At the top of a sewing machine's head, the 5.96 mm needle bar needs an upper guide that also serves as a rest for the thread lever. The guide fits an 8.00 mm reamed hole, 9.5 mm deep, in the iron head and must end flush with or above the hole's lower mouth; the lever's tail comes down on its top face, 11.5 mm above the head. A neighbouring pin leaves a radius of 6.7 mm round the bar. The bar strokes 26 mm up to 400 times a minute with side loads up to 30 N, and the guide is seen from above. Yearly number: 1,000.

Two jobs at two heights call for one flanged sleeve. Its 8.02 mm shank is pressed 8 mm into the head, and a 10.5 mm flange stops it at the right depth, so the top face lands 11.5 mm up without adjustment. The flange stays inside the 6.7 mm radius.

The 6 mm bore is reamed through the whole 19.5 mm and leaves the bar 0.04 mm of play before pressing. The 0.02 mm of interference squeezes the shank's 1 mm wall and closes the bore there by about 0.01 mm, so about 0.03 mm is left and the bar still runs freely. Even if this guide took all the side load, the pressure would be 30 / (6 x 19.5) = 0.26 N/mm².

It is turned from free-cutting steel and nickel plated because it shows. Above the flange it tapers from 9 to 8.4 mm. The steel is not hardened, so the lever's tail may mark the top face in time. The press fit is light, and the hole's size needs watching.

CAD program (FreeCAD, mm):

```python
"""Bar bush."""

import FreeCAD as App
import Part
from FreeCAD import Vector

SNUG = 0.01
BAR = 6
BUSH = 8
BUSH_HEIGHT = 11.5
CHAMFER = 0.3

profile = Part.makePolygon([
    Vector(BAR / 2, 0, -8),
    Vector(BUSH / 2 + SNUG - CHAMFER, 0, -8),
    Vector(BUSH / 2 + SNUG, 0, -8 + CHAMFER),
    Vector(BUSH / 2 + SNUG, 0, 0),
    Vector(10.5 / 2, 0, 0),
    Vector(10.5 / 2, 0, 1.5),
    Vector(9 / 2, 0, 2.5),
    Vector(8.4 / 2, 0, BUSH_HEIGHT),
    Vector(BAR / 2, 0, BUSH_HEIGHT),
    Vector(BAR / 2, 0, -8),
])
bush = Part.Face(profile).revolve(Vector(0, 0, 0), Vector(0, 0, 1), 360)

result = bush
Part.show(result)
```
